This closes the lower end of a sliding arm and joins it to a wrist, a cylinder rod and the stops. Datum: the middle of the arm profile's front edge; x back, y sideways.

- Above: a profile, x 0 to 24, y ±18, with M5 threads at (4, ±12) and (20, ±14).
- Below: a flat wrist housing, x -18 to 30, y ±40, with M5 threads at (-10, ±23.5) and (22, ±23.5).
- Rod at (-4, 41): a 14 x 7.6 mm bush with a flange below, 26 across, 4 thick, with flats 18 apart. It needs 1 mm of side float and must not turn. Force 300 N.
- A shock absorber, 18 across, strikes the top at (-9, -46) with up to 600 N.
- An 8 mm lock pin slides under the edge at x = 15 from -y, as far as y = -48.
- An inductive switch looks down at (19.5, -41).
- 500 a year; keep it light.

Everything meets on two flat faces, so the part is a plate milled from 6061 bar, light because it rides on the arm.

It is 12 mm thick. The shock absorber is the worst load: 600 N acts 33 mm outside the profile's screws, where the sunk heads leave 26 mm of width. That is 19.8 N m on 624 mm³, or 32 MPa.

The profile's screws come from below, with heads sunk 5.5 mm so that the wrist seats flat. The wrist's screws go down from above, beside the profile.

A channel 20 wide and 4.5 deep at the rod leaves 7.5 mm above. The bush's flats lie in it, so the bush cannot turn, and the flange stays at least 0.4 mm off the wrist, as the bush is 0.1 mm longer than the wall it passes. The hole is 16 mm for the 14 mm bush.

The plate runs out to y = -53.5. That gives the lock pin 5.5 mm to catch and the switch a target.

The part in CadQuery (millimetres):

```python
"""Tip plate. x and y as in the brief; z = 0 is the underside, on the wrist, and the profile stands on z = 12."""

import cadquery as cq

FLOAT_FLANGE = 4
ARM_CYLINDER_AT = (-4, 41)
PROFILE_END_SCREWS = [(x, s * y) for x, y in ((4, 12), (20, 14)) for s in (-1, 1)]
TIP_PLATE_T, TIP_PLATE = 12, [(-18, -53.5), (27, -53.5), (27, 40), (10, 56), (-18, 56)]
TIP_CHANNEL = (20, FLOAT_FLANGE + 0.5)  # under the plate; it keeps the rod's bush from turning
ARM_FLOAT_HOLE = 16
WRIST_SCREWS = [(x, y) for x in (-10, 22) for y in (-23.5, 23.5)]

plate = cq.Workplane("XY").polyline(TIP_PLATE).close().extrude(TIP_PLATE_T).edges("|Z").fillet(3)

# screws into the profile's end, their heads sunk in the underside
plate = (
    plate.faces("<Z")
    .workplane(origin=(0, 0, 0))
    .pushPoints(PROFILE_END_SCREWS)
    .cboreHole(5.5, 9.5, 5.5)
)

# wrist screws and the rod's bush
plate = plate.faces(">Z").workplane(origin=(0, 0, 0)).pushPoints(WRIST_SCREWS).hole(5.5)
plate = plate.faces(">Z").workplane(origin=(0, 0, 0)).pushPoints([ARM_CYLINDER_AT]).hole(ARM_FLOAT_HOLE)

channel = (
    cq.Workplane("XY")
    .box(100, TIP_CHANNEL[0], TIP_CHANNEL[1], centered=(True, True, False))
    .translate((0, ARM_CYLINDER_AT[1], 0))
)

result = plate.cut(channel)
```
